The right front leg of a mulcher's tube cage ends beside the chassis wall, above a bearing flange. It needs a foot that carries it to the wall's bolts.

Datum: the centre of the leg's lower end. Forward and up are taken along and square to the cage's top rail, in mm.
- The leg is a 30 mm steel tube, welded on. Its open end must be closed.
- The wall's outer face lies 28 mm inboard of the leg's axis.
- Two M8 threads in the wall: at (-126, -67) and (-126, -97).
- A round flange, 124 in diameter and 10 thick, stands on the wall, centred on (-19, -93).
- Loads at the leg: 250 N fore and aft, with 100 N up or down.
- The cage is unbolted when the engine comes out.

300 a year.

The bolts lie 126 mm behind the leg, and the bearing flange fills the wall between. The foot therefore has to reach back over the flange and then down behind it.

One bend does it. A level shelf, 54 x 168 mm, carries the leg and closes its end. A side flange hangs from the shelf against the wall. Along the front it is only 27 mm deep, which clears the round flange by 4 mm. Behind that it drops 114 mm in a tongue 46 mm wide with the two 9 mm holes. A 40 mm radius joins the two depths, since the bending passes through that corner.

The loads turn the foot about its bolts: (250 x 82 + 100 x 126) / 30 = 1.1 kN of shear on each. The direct share adds about 0.1 kN, and the sum is little for an M8.

The plate is 5 mm S235, laser-cut and bent, and welds readily to the leg.

CAD program (FreeCAD, mm):

```python
"""Right front foot.
x runs forward along the cage's top rail from its rear corner, y to the left from the machine's middle, z up square to the rail.
The brief's datum, the centre of the leg's lower end, lies at (1032, -328, -215)."""

import math
import FreeCAD as App
import Part
from FreeCAD import Vector

CLEAR = {5: 5.5, 6: 6.6, 8: 9, 10: 11, 12: 13.5}  # clearance holes, ISO 273
WALL_Y = 300
CAGE_L = 1032
FRONT_LEG = 215
REAR_FOOT_Y = 354
FRONT_FOOT_T, FRONT_FOOT_BOLTS = 5, [(906, -282), (906, -312)]


def outline(points):
    """A face through the corners (x, y, z) or (x, y, z, radius)."""
    spots, bends = [Vector(*p[:3]) for p in points], []
    for k, (spot, point) in enumerate(zip(spots, points)):
        if len(point) < 4:
            bends.append([spot])
            continue
        a, b = (spots[k - 1] - spot).normalize(), (spots[(k + 1) % len(spots)] - spot).normalize()
        half, r = math.acos(a.dot(b)) / 2, point[3]
        bends.append([spot + a * (r / math.tan(half)), spot + (a + b).normalize() * (r / math.sin(half) - r), spot + b * (r / math.tan(half))])
    edges = []
    for bend, after in zip(bends, bends[1:] + bends[:1]):
        if len(bend) == 3:
            edges.append(Part.Arc(*bend).toShape())
        if (after[0] - bend[-1]).Length > 1e-6:
            edges.append(Part.LineSegment(bend[-1], after[0]).toShape())
    return Part.Face(Part.Wire(edges))


top, rear, front = -FRONT_LEG, FRONT_FOOT_BOLTS[0][0] - 18, CAGE_L + 24

# the bent sheet, 5 mm inside radius
section = outline([
    (rear, -REAR_FOOT_Y, top),
    (rear, -WALL_Y, top, 5 + FRONT_FOOT_T),
    (rear, -WALL_Y, top - 120),
    (rear, -WALL_Y - FRONT_FOOT_T, top - 120),
    (rear, -WALL_Y - FRONT_FOOT_T, top - FRONT_FOOT_T, 5),
    (rear, -REAR_FOOT_Y, top - FRONT_FOOT_T),
])
sheet = section.extrude(Vector(front - rear, 0, 0))

# its shape in the side view
side = outline([
    (rear, 0, top),
    (rear, 0, top - 114, 10),
    (rear + 46, 0, top - 114, 10),
    (rear + 66, 0, top - 27, 40),
    (front, 0, top - 27, 4),
    (front, 0, top),
])
foot = sheet.common(side.extrude(Vector(0, -REAR_FOOT_Y, 0)))

for x, z in FRONT_FOOT_BOLTS:
    foot = foot.cut(Part.makeCylinder(CLEAR[8] / 2, REAR_FOOT_Y, Vector(x, 0, z), Vector(0, -1, 0)))

result = foot.removeSplitter()
Part.show(result)
```
